Hand frame of a small robot arm: it hinges on the forearm and carries a two-finger claw with its servo. Datum: wrist axis along y, x toward the fingertips; mm.

- Wrist horn: face at y −26.5, four M2 on a 14 circle, centre screw head 5.6. Opposite it, a 4.92 pivot bush.
- Forearm: within y ±25.5, sweeping a 22.5 radius.
- Finger pivots: parallel to z at x 43.5, y ±12.5. Finger roots: z ±10, needing 0.5 free each way.
- Pivot axles: 4.9, entering from below. The right one is held above by an M3 screw.
- Claw servo above the left pivot, its 20 horn facing down. M3 ears at x 38.5 and 48.5, y 27.1 and −21.5, faces at z 22.5.
- Four 4 mm screw heads enter from below on a 14 circle about the left pivot, first at 86° from x.
- Accessory holes: 2 mm, at y −9.5 and 2.5, z 48.
- Claw stall 0.78 N m; 500 a year.

The wrist axis and the finger pivots must keep their places to each other, so I make everything in one piece: 1.5 mm 5052, laser-cut with five bends. Pivot and bush holes are drilled afterwards in a jig, which takes out the bending scatter. Then it is powder coated, with the pivot, bush and accessory holes and the standoffs' threads plugged: a coat of 0.06 to 0.1 takes 0.12 to 0.2 off a hole's diameter, and the bush has only 0.08 to spare.

A web at x 24.5 clears the forearm's sweep by 2 mm. Two cheeks fold back from it to the wrist. Two shelves fold forward, their inner faces at z ±10.5, which gives the finger roots their 0.5 each way on bare sheet only. The coat would take up to 0.1 of it, so these faces are masked too, 22 wide round the pivots. Above the right root two standoff heads stand 0.1 proud and leave 0.4; they must be dressed flush before the coat.

The upper shelf is 57.6 wide to take the servo's four clinched standoffs, and has a 21 window for the horn. The standoffs are pressed in before the coat, heads down on a bar between the shelves. Their centres lie only 4.5 to 5.5 from the shelf's edges and the window, where about 7 is usual, so the press tool needs a nest that backs those edges. The right pivot has a 3.1 screw hole there.

The lower shelf has 5.1 holes for the axles and four 4.6 holes for the horn screws. The upper shelf's front edge turns up into a 47 wide plate for the accessory, 5 mm ahead of the servo.

The model, in build123d:

```python
"""Wrist bracket."""

import math
from build123d import *

T = 1.5
BEND_R = 1.5
BEND_OUT = BEND_R + T
M2_CLEAR = 2.4
SHAFT_OFFSET = 9.7
EAR_PITCH_L, EAR_PITCH_W = 48.6, 10
HORN_PCD, HORN_WINDOW, HORN_CENTRE_HOLE = 14, 21, 8
STANDOFF_D = 5.4
LINK_W = 25
OUTER_Y = 28
CHEEK_R = 5
BUSH_HOLE = 5
WEB_X, SHELF_Z, NECK_W, NECK_FLARE = 24.5, 12, 16, 5
SHELF_X, SHELF_W, SHELF_R, PLATFORM_L = 54, 53, 4, 57.6
UPRIGHT_X, UPRIGHT_Y, UPRIGHT_W, UPRIGHT_Z, UPRIGHT_R = 60, 1.5, 47, 54.5, 4
UPRIGHT_HOLES, UPRIGHT_HOLE = [(-9.5, 48), (2.5, 48)], 2
HUB_DRIVER_HOLE, SHELF_AXLE_HOLE = 4.6, 5.1
CLAW_X = 43.5
MODULE = 2.5
TEETH = 10
PIVOT_Y = MODULE * TEETH / 2
LEFT_FIRST_TOOTH = 63
AXLE_BORE = 3.1
CLAW_OPEN = 23


def polar(radius, angle):
    return radius * math.cos(math.radians(angle)), radius * math.sin(math.radians(angle))


def ear_spots(shaft_x=0, way=1):
    """The four ear holes of a servo whose shaft is at shaft_x and whose short end points along way."""
    return [(shaft_x + way * (i * EAR_PITCH_L / 2 - SHAFT_OFFSET), j * EAR_PITCH_W / 2) for i in (1, -1) for j in (1, -1)]


def horn_spots(angle=0):
    return [polar(HORN_PCD / 2, angle + 90 * k) for k in range(4)]


def corners(sketch, test):
    return [v for v in sketch.vertices() if test(v.X, v.Y)]


def near(a, b):
    return abs(a - b) < 1e-4


def bend_section(centre, start, angle=90):
    """A bend seen along its axis, from the angle start about its centre."""
    with BuildSketch() as section:
        Circle(BEND_OUT)
        Circle(BEND_R, mode=Mode.SUBTRACT)
        Polygon((0, 0), polar(3 * BEND_OUT, start), polar(3 * BEND_OUT, start + angle), align=None, mode=Mode.INTERSECT)
    return Pos(*centre) * section.sketch


def horn_holes():
    with BuildSketch() as holes:
        Circle(HORN_CENTRE_HOLE / 2)
        with Locations(*horn_spots()):
            Circle(M2_CLEAR / 2)
    return holes.sketch


def side_plane(y):
    """The plane of a side plate whose outer face is at y; the plate is extruded by T from it."""
    return Plane.XZ.offset(-y if y > 0 else -y - T)


FORK_BEND_X, FORK_BEND_Y = WEB_X - BEND_R, OUTER_Y - BEND_OUT
SHELF_BEND_X, SHELF_BEND_Z = WEB_X + BEND_OUT, SHELF_Z - BEND_OUT
SHELF_ROOT_W = 2 * FORK_BEND_Y - 2
UPRIGHT_BEND_X, UPRIGHT_BEND_Z = UPRIGHT_X - BEND_OUT, SHELF_Z + BEND_R
CLAW_PIVOTS = [(CLAW_X, PIVOT_Y), (CLAW_X, -PIVOT_Y)]
CLAW_EARS = [(CLAW_X + y, PIVOT_Y + x) for x, y in ear_spots()]


def wrist_web_sketch():
    """Seen along the link (y, z); its corners are relieved between the four bends."""
    with BuildSketch() as web:
        Rectangle(2 * FORK_BEND_Y, NECK_W)
        Rectangle(SHELF_ROOT_W, 2 * SHELF_BEND_Z)
    return web.sketch


def fork_cheek_sketch(driven):
    upper = [(FORK_BEND_X, NECK_W / 2), (FORK_BEND_X - NECK_FLARE, LINK_W / 2), (0, LINK_W / 2)]
    with BuildSketch() as cheek:
        Polygon(*upper, *[(x, -z) for x, z in reversed(upper)], align=None)
        fillet(corners(cheek, lambda x, z: near(x, FORK_BEND_X - NECK_FLARE)), CHEEK_R)
        Circle(LINK_W / 2)
        if driven:
            add(horn_holes(), mode=Mode.SUBTRACT)
        else:
            Circle(BUSH_HOLE / 2, mode=Mode.SUBTRACT)
    return cheek.sketch


def shelf_outline(centre_y, width):
    left, right, root = centre_y + width / 2, centre_y - width / 2, SHELF_ROOT_W / 2
    with BuildSketch() as shelf:
        Polygon((SHELF_BEND_X, root), (SHELF_BEND_X, -root), (SHELF_BEND_X + 2, right), (SHELF_X, right), (SHELF_X, left),
                (SHELF_BEND_X + 2, left), align=None)
        fillet(corners(shelf, lambda x, y: x > SHELF_BEND_X + 1), SHELF_R)
    return shelf.sketch


def upper_shelf_sketch():
    with BuildSketch() as shelf:
        add(shelf_outline(PIVOT_Y - SHAFT_OFFSET, PLATFORM_L))
        with Locations((UPRIGHT_BEND_X, UPRIGHT_Y)):
            Rectangle(UPRIGHT_BEND_X - CLAW_X, UPRIGHT_W, align=(Align.MAX, Align.CENTER))
        with Locations((CLAW_X, PIVOT_Y)):
            Circle(HORN_WINDOW / 2, mode=Mode.SUBTRACT)
        with Locations((CLAW_X, -PIVOT_Y)):
            Circle(AXLE_BORE / 2, mode=Mode.SUBTRACT)
        with Locations(*CLAW_EARS):
            Circle(STANDOFF_D / 2, mode=Mode.SUBTRACT)
    return shelf.sketch


def lower_shelf_sketch():
    with BuildSketch() as shelf:
        add(shelf_outline(0, SHELF_W))
        with Locations(*CLAW_PIVOTS):
            Circle(SHELF_AXLE_HOLE / 2, mode=Mode.SUBTRACT)
        with Locations((CLAW_X, PIVOT_Y)):
            with Locations(*horn_spots(LEFT_FIRST_TOOTH + CLAW_OPEN)):
                Circle(HUB_DRIVER_HOLE / 2, mode=Mode.SUBTRACT)
    return shelf.sketch


def upright_sketch():
    """The plate for a camera or a sensor, seen along the link (y, z)."""
    with BuildSketch() as plate:
        with Locations((UPRIGHT_Y, UPRIGHT_BEND_Z)):
            Rectangle(UPRIGHT_W, UPRIGHT_Z - UPRIGHT_BEND_Z, align=(Align.CENTER, Align.MIN))
        fillet(plate.vertices().group_by(Axis.Y)[-1], UPRIGHT_R)
        with Locations(*UPRIGHT_HOLES):
            Circle(UPRIGHT_HOLE / 2, mode=Mode.SUBTRACT)
    return plate.sketch


with BuildPart() as bracket:
    extrude(Plane.YZ.offset(WEB_X) * wrist_web_sketch(), T)
    for side, start in ((1, 0), (-1, 270)):
        extrude(bend_section((FORK_BEND_X, side * FORK_BEND_Y), start), NECK_W / 2, both=True)
        extrude(side_plane(side * OUTER_Y) * fork_cheek_sketch(side < 0), T)
    for side, start in ((1, 90), (-1, 180)):
        extrude(Plane.XZ * bend_section((SHELF_BEND_X, side * SHELF_BEND_Z), start), SHELF_ROOT_W / 2, both=True)
    extrude(Plane.XY.offset(SHELF_Z - T) * upper_shelf_sketch(), T)
    extrude(Plane.XY.offset(-SHELF_Z) * lower_shelf_sketch(), T)
    extrude(Plane.XZ.offset(-UPRIGHT_Y) * bend_section((UPRIGHT_BEND_X, UPRIGHT_BEND_Z), 270), UPRIGHT_W / 2, both=True)
    extrude(Plane.YZ.offset(UPRIGHT_X - T) * upright_sketch(), T)

result = bracket.part
```
